A sealed bay in a prosthetic shin holds the battery and control board, and a plastic lid closes it. This job is the seal between lid and rim, against rain and sweat. The lid comes off at services.

All sizes are from the middle of the rim. The opening is 32.8 mm wide and 136 mm long, with 2.5 mm corners. The flat rim round it is 5.4 mm wide, and its outer corners have a radius of 5.2 mm. A rubber lead seal fills a 27 mm gap in its lower end. Eight M2 screws pass at x = ±19.1, y = ±21 and ±63. The lid is flat from x = ±14 outward, and its screws draw it down to 1 mm above the rim. They are light, so the seal must give way easily. Nothing in the bay stands above the rim beside the long edges. Yearly need: 1,500.

Light M2 screws can't squeeze solid rubber, so the seal is closed-cell foam, 1.5 mm thick and pressed to 1 mm, a third of its height. It is die-cut flat, window and outline in one stroke.

The screws are the difficulty. They stand only 2.7 mm inside the outer edge, and a closed 3.4 mm hole round each would leave a 1 mm strip that tears. Each screw gets a notch instead, 3.4 mm wide and open to the outside, beginning at x = 18. The seal then runs unbroken inside all eight screws, and no water comes in along a thread.

Only 1.6 mm of rim is left inside the notches. The foam therefore reaches 1.6 mm over the opening, which makes the web 3.2 mm wide and strong enough to handle. At the two short ends it covers the full 5.4 mm.

The part in FreeCAD (millimetres):

```python
"""Bay gasket. It runs unbroken inside the lid's screws."""

import math
import FreeCAD as App
import Part
from FreeCAD import Vector

BAY_W = 32.8
BAY_L = 136
BAY_CORNER = 2.5
BAY_RIM = 5.4
BAY_SCREWS = [(side * 19.1, y) for side in (1, -1) for y in (-63, -21, 21, 63)]
GASKET_T = 1.5
GASKET_NOTCH, GASKET_ROOT, GASKET_WEB, GASKET_CORNER = 3.4, 18, 3.2, 1.5  # a notch for each screw: its width, how far out it begins, and the web inside it


def rounded_plate(width, length, corner, x=0, y=0):
    plate = Part.makeBox(width, length, GASKET_T, Vector(x - width / 2, y - length / 2, 0))
    uprights = [e for e in plate.Edges if e.BoundBox.ZLength > GASKET_T / 2]
    return plate.makeFillet(corner, uprights)


def bay_outline(grow=0):
    return rounded_plate(BAY_W + 2 * grow, BAY_L + 2 * grow, BAY_CORNER + grow / 2)


GASKET_WINDOW = (2 * (GASKET_ROOT - GASKET_WEB), BAY_L, BAY_CORNER)

gasket = bay_outline(BAY_RIM).cut(rounded_plate(*GASKET_WINDOW))
for x, y in BAY_SCREWS:
    notch_x = math.copysign(GASKET_ROOT + BAY_RIM, x)
    gasket = gasket.cut(rounded_plate(2 * BAY_RIM, GASKET_NOTCH, GASKET_CORNER, notch_x, y))

result = gasket
Part.show(result)
```
